Pulse leads, earth wire and water hoses enter a fixture's housing through a conduit, and a pull on them must not reach their joints. This part is the fixed upper half of their clamp: it hangs from the aluminium top plate and meets the lower half 30 mm below it, on the lines' centre plane. From the middle of the clamp, the lower half has half-round grooves of 5.6 mm bore at x = -16.5 and -8 for two 6 mm polyurethane hoses, 13 mm at 4.5 for the braided pair of 800 V leads and 6 mm at 17 for the earth, and M4 screws pass up through it at x = ±25.5 into the plate's threads; a side wall stands at x = -35, the head's flange 13 mm behind the clamp's centre line, and 60 are needed a year.

The lines run 30 mm below the plate that has to take their pull, so this half is a solid block of that height. It is routed from glass-epoxy laminate: it lies against the pulse leads, and an insulating block adds no metal there that would need an earth. At 60 a year, a mould would not pay for so plain a shape.

The pair, the earth and each hose have half-round grooves of their own, matching the lower half, so that the thick pair can't keep the clamp from gripping the thin hoses. The 5.6 mm bore squeezes a 6 mm hose by 0.4 mm, to grip it without closing its water way. Ribs of about 3 mm remain between the grooves.

Two 4.5 mm holes run right through the block. The same M4 screws then close the clamp and hold it to the plate, with their threads in aluminium and not in laminate. The block is 62 mm long, which leaves 3.25 mm outside each hole and 4 mm to the side wall.

The part in FreeCAD (millimetres):

```python
"""Cleat base. One half of the clamp that holds pulse leads, earth and hoses against pull.

Drawn upside down: the grooved face is at z = 0, and the face that goes against the top plate at z = -30.
To fit it, turn it over about the x axis, which keeps the grooves' x.
"""

import FreeCAD as App
import Part
from FreeCAD import Vector

CLEAR = {1.6: 1.8, 3: 3.2, 4: 4.5, 5: 5.5, 6: 6.6}
CLEAT_L = 62
CLEAT_W = 16
CLEAT_BASE_H = 30
CLEAT_SCREW = 25.5
CLEAT_GROOVES = {"return": (-16.5, 5.6), "flow": (-8, 5.6), "pair": (4.5, 13), "earth": (17, 6)}  # x and bore; each squeezes its line
height = CLEAT_BASE_H

cleat = Part.makeBox(CLEAT_L, CLEAT_W, height, Vector(-CLEAT_L / 2, -CLEAT_W / 2, -height))
for x, d in CLEAT_GROOVES.values():
    cleat = cleat.cut(Part.makeCylinder(d / 2, CLEAT_W, Vector(x, -CLEAT_W / 2, 0), Vector(0, 1, 0)))
for x in (-CLEAT_SCREW, CLEAT_SCREW):
    cleat = cleat.cut(Part.makeCylinder(CLEAR[4] / 2, height + 2, Vector(x, 0, -height - 1)))

result = cleat.removeSplitter()
Part.show(result)
```
